Design the underside of a swimming robot's flooded head, which carries two fin servos; ten a year. Datum: centre line, the head's rear edge (y forward), the belly (z up). It meets the hull at z 16, under six M2.5 threads at (±26.5, 8), (±35, 46) and (±84.6, 25). The head is 180 mm wide; its nose is at y 59 in the middle and y 45 at the sides.

Each servo case, 41.8 x 21 mm, is centred at x ±59.6, z 16 and fills y 1.5 to 39.5, its shaft pointing aft at x ±70. The front faces of its lugs lie at y 11.5. This part takes the lug holes at x ±35.6, z 11 and 21, and x ±83.6, z 11; the hull takes the fourth. Leads pass aft between the servos. At stall a fin twists its servo with 1.27 N m and tips it with about 1.3 N m. Fresh water, 1 m deep.

The servos load this shell through their lugs, so the material goes there. Twisting alone puts 1270 / 48 = 26 N on each side's lugs; tipping adds to it, as the holes are only 10 mm apart in height.

I print it in PA12 powder and paint it: a curved 1.3 mm skin with posts inside needs no mould that way. The inner posts are 9 mm deep and the outer ones 16, with 2.3 mm pilots for tapping screws. Each inner post stands in a web between two hull screws. Each outer one is one with the side wall and the third screw's boss. A low beam joins the two sides.

The case has 0.3 mm of play all round. At its front corner the skin curls up into the case, so I open the skin there, which also lets water in. Above the servos' undersides the rear wall is cut away between them for the leads. The screw heads sink into 5.2 mm counterbores and leave 5 mm under the joint.

The part in CadQuery (millimetres):

```python
"""Chin. The head's underside, on which both fin servos are mounted. It closes the head to a box.
The head's rear edge, the brief's y 0, lies at y 291 here; x and z are the brief's"""

import math
import cadquery as cq

SIDES = (-1, 1)  # left, right
AXIS_Z = 16  # both servos' shafts lie at this height above the belly
FIN_X = 70
HEAD_W, NOSE_Y, CHIN_Z, CROWN_Z = 180, (350, 336), (0, 2), (39, 31)
CREST_Y, HEAD_Y, HEAD_FULLNESS, HEAD_EDGE_R = 286, 291, 3, 7
WALL, THIN_WALL, PLAY = 1.3, 1.2, 0.3
CLEAR_D = 2.9
BOSS_D = 7.5
COUNTERBORE_D = 5.2
SERVO = (41.8, 21, 38)
SERVO_BOSS = (13, 2)
SERVO_LUG = (54, 19, 2.6, 28)
SERVO_HOLES = (48, 10)
SERVO_Y = HEAD_Y + THIN_WALL + PLAY + SERVO[2]
SERVO_X = FIN_X + SERVO[1] / 2 - SERVO[0] / 2  # the middle of the case
LUG_Y = SERVO_Y - SERVO_LUG[3]
LUG_SCREWS = [(s * (SERVO_X + a * SERVO_HOLES[0] / 2), AXIS_Z + b * SERVO_HOLES[1] / 2) for s in SIDES for a in SIDES for b in SIDES]
POST_W = 6.6
POST_L = 9
LUG_PILOT_D = 2.3
INNER_POST_X, OUTER_POST_X = (SERVO_X + s * (SERVO[0] / 2 + PLAY) for s in SIDES)  # their faces beside the case
CHIN_REAR, CHIN_FRONT, CHIN_OUTER = (26.5, 299), (35, 337), (84.6, 316)  # three screws round each servo
CHIN_SCREWS, CHIN_SEAT_Z = [(s * x, y) for s in SIDES for x, y in (CHIN_REAR, CHIN_FRONT, CHIN_OUTER)], 11
OUTER_POST_Y = CHIN_OUTER[1] + BOSS_D / 3  # the outer post's front, in its screw's boss
RIB_T = 2
CHIN_WEB_Z = 13
HULL_LUG_SCREWS = [(s * (SERVO_X + SERVO_HOLES[0] / 2), AXIS_Z + SERVO_HOLES[1] / 2) for s in SIDES]  # the upper outer ones go into the hull
CHIN_LUG_SCREWS = [at for at in LUG_SCREWS if at not in HULL_LUG_SCREWS]
CORNER_WINDOW = (22, 320, 13)  # width, rear edge and top of the openings under the servos' front corners
SCALLOP_D = 25
MICRO = (31, 15.2, 29.5)
SEAT_Z = AXIS_Z - MICRO[1] / 2


def section(x, y0, y1, z0, mid):
    """The lower half of the outline across X at x: y0 to y1 wide at height mid, down to z0."""
    y, half, power = (y0 + y1) / 2, (y1 - y0) / 2, 2 / HEAD_FULLNESS
    turns = [k * math.pi / 400 for k in range(401)]
    drop = [math.sin(t) ** power if 0 < k < 400 else 0 for k, t in enumerate(turns)]
    fine = [cq.Vector(x, y + half * math.copysign(abs(math.cos(t)) ** power, math.cos(t)), mid + (z0 - mid) * d) for t, d in zip(turns, drop)]
    run = [0]
    for a, b in zip(fine, fine[1:]):
        run.append(run[-1] + (b - a).Length)
    points = [fine[0]]
    for k in range(1, 16):
        s = run[-1] * k / 16
        i = next(i for i in range(400) if run[i + 1] > s)
        points.append(fine[i] + (fine[i + 1] - fine[i]) * ((s - run[i]) / (run[i + 1] - run[i])))
    points.append(fine[-1])
    ways = [cq.Vector(0, 0, way * run[-1] / 16) for way in (-1, 1)]
    curve = cq.Edge.makeSpline(points, tangents=ways, parameters=list(range(17)), scale=False)
    return cq.Wire.assembleEdges([curve, cq.Edge.makeLine(cq.Vector(x, y0, mid), cq.Vector(x, y1, mid))])


def rounded(row, radius):
    """Rows that close an end with an edge of this radius."""
    x, y0, y1, z0, z1 = row
    steps = [(radius * (1 - math.sqrt(1 - f * f)), abs(radius) * (1 - f)) for f in (0.2, 0.4, 0.6, 0.8, 0.93, 1)]
    return [(x + dx, y0 + edge, y1 - edge, z0 + edge, z1 - edge) for dx, edge in steps]


def even(flat, count=36):
    """Rows at even steps, on curves that pass through the given ones and never overshoot them."""
    steps = [math.hypot(b[0] - a[0], max(abs(v - u) for u, v in zip(a[1:], b[1:]))) for a, b in zip(flat, flat[1:])]
    rates = [[(v - u) / h for u, v in zip(a, b)] for a, b, h in zip(flat, flat[1:], steps)]
    slopes = [rates[0], *([2 * p * q / (p + q) if p * q > 0 else 0 for p, q in zip(a, b)] for a, b in zip(rates, rates[1:])), rates[-1]]
    out = []
    for i in range(count):
        s, k = i * sum(steps) / (count - 1), 0
        while k < len(steps) - 1 and s > steps[k]:
            s, k = s - steps[k], k + 1
        t, h = s / steps[k], steps[k]
        out.append([(1 + 2 * t) * (1 - t) ** 2 * a + t * (1 - t) ** 2 * h * p + t * t * (3 - 2 * t) * b + t * t * (t - 1) * h * q
                    for a, b, p, q in zip(flat[k], flat[k + 1], slopes[k], slopes[k + 1])])
    return out


def slab(x, y, z):
    """A box between these pairs of limits."""
    size = [abs(b - a) for a, b in (x, y, z)]
    return cq.Workplane("XY").box(*size).translate((sum(x) / 2, sum(y) / 2, sum(z) / 2))


def head_skin(wall=0):
    """The head below the axes, from its rear wall forward. With wall, the room inside it."""
    rows = []
    for f in (k / 6 for k in range(-6, 7)):
        out = min(abs(f), 1 - 2 * HEAD_EDGE_R / HEAD_W)  # the edge's rounding takes over from the curve
        nose, chin_z, crown = (middle + (edge - middle) * out ** 2 for middle, edge in (NOSE_Y, CHIN_Z, CROWN_Z))
        rows.append((f * HEAD_W / 2, 2 * CREST_Y - nose + wall, nose - wall, chin_z + wall, crown - wall))
    first, last = (rows[0][0] + wall, *rows[0][1:]), (rows[-1][0] - wall, *rows[-1][1:])
    rows = even([*rounded(first, HEAD_EDGE_R - wall), *rows[1:-1], *rounded(last, wall - HEAD_EDGE_R)[::-1]])
    mid = AXIS_Z + bool(wall)
    skin = cq.Solid.makeLoft([section(*row[:4], mid) for row in rows])
    rear = HEAD_Y + THIN_WALL * bool(wall)
    return cq.Workplane(obj=skin).intersect(slab((-95, 95), (rear, 360), (-10, 30)))


def servo_rooms():
    """The room that the fin servos take in the head, with the openings behind their shafts and outer screws."""
    lug_z = (AXIS_Z - SERVO_LUG[1] / 2 - PLAY, AXIS_Z + SERVO_LUG[1] / 2 + PLAY)
    rooms = (
        cq.Workplane("XZ", origin=(0, HEAD_Y + 2, 0))
        .pushPoints([(s * FIN_X, AXIS_Z) for s in SIDES])
        .circle(SERVO_BOSS[0] / 2 + 0.5)
        .extrude(3)
        .pushPoints([(s * (SERVO_X + SERVO_HOLES[0] / 2), AXIS_Z) for s in SIDES])
        .slot2D(SERVO_HOLES[1] + 2 + 6.4, 6.4, 90)
        .extrude(3)
    )
    for side in SIDES:
        case = slab(
            (side * (SERVO_X - SERVO[0] / 2 - PLAY), side * (SERVO_X + SERVO[0] / 2 + PLAY)),
            (SERVO_Y - SERVO[2] - PLAY, SERVO_Y + PLAY),
            (AXIS_Z - SERVO[1] / 2 - PLAY, AXIS_Z + SERVO[1] / 2 + PLAY),
        ).edges("|Y").fillet(2)
        lugs = slab((side * (SERVO_X - SERVO_LUG[0] / 2 - PLAY), side * (SERVO_X + SERVO_LUG[0] / 2 + PLAY)), (HEAD_Y + THIN_WALL, LUG_Y), lug_z)
        rooms = rooms.union(case).union(lugs)
    return rooms


posts = [(s * (INNER_POST_X - POST_W), s * INNER_POST_X) for s in SIDES]
framing = cq.Workplane("XY", origin=(0, 0, -1)).pushPoints(CHIN_SCREWS).circle(BOSS_D / 2 + 0.4).extrude(AXIS_Z + 2)
for x in posts:
    framing = framing.union(slab(x, (LUG_Y, LUG_Y + POST_L), (-1, AXIS_Z + 1)))
framing = framing.union(slab((-95, 95), (LUG_Y + 3, LUG_Y + 3 + WALL), (-1, SEAT_Z + 1)))  # the beam between the servos
for side in SIDES:  # the inner post stands in a web between two screws; the outer one is one with the side wall and its screw's boss
    framing = (
        framing
        .union(slab((side * CHIN_REAR[0], side * INNER_POST_X), (LUG_Y - 1, LUG_Y + 3 + WALL), (-1, AXIS_Z + 1)))
        .union(slab((side * (INNER_POST_X - RIB_T), side * INNER_POST_X), (LUG_Y, CHIN_FRONT[1]), (-1, CHIN_WEB_Z)))
        .union(slab((side * OUTER_POST_X, side * 95), (LUG_Y, OUTER_POST_Y), (-1, AXIS_Z + 1)))
    )

chin = head_skin().cut(head_skin(WALL).cut(framing))
for x in posts:
    chin = chin.union(slab(x, (LUG_Y, LUG_Y + POST_L), (AXIS_Z - 1, AXIS_Z + SERVO_LUG[1] / 2)))
chin = chin.cut(servo_rooms())
chin = chin.cut(slab((SCALLOP_D / 2 - FIN_X, FIN_X - SCALLOP_D / 2), (HEAD_Y - 1, HEAD_Y + 2 * THIN_WALL), (AXIS_Z - SERVO[1] / 2, AXIS_Z + 1)))
width, rear, top = CORNER_WINDOW
for side in SIDES:
    outer = SERVO_X + SERVO[0] / 2
    chin = chin.cut(slab((side * (outer - width), side * outer), (rear, rear + 40), (-1, top)).edges("|Z").fillet(3))
chin = chin.cut(cq.Workplane("XZ", origin=(0, LUG_Y, 0)).pushPoints(CHIN_LUG_SCREWS).circle(LUG_PILOT_D / 2).extrude(1 - POST_L))
seats = cq.Workplane("XY", origin=(0, 0, CHIN_SEAT_Z)).pushPoints(CHIN_SCREWS)
chin = chin.cut(seats.circle(CLEAR_D / 2).extrude(AXIS_Z))
chin = chin.cut(seats.circle(COUNTERBORE_D / 2).extrude(-AXIS_Z, combine=False))

result = chin
```
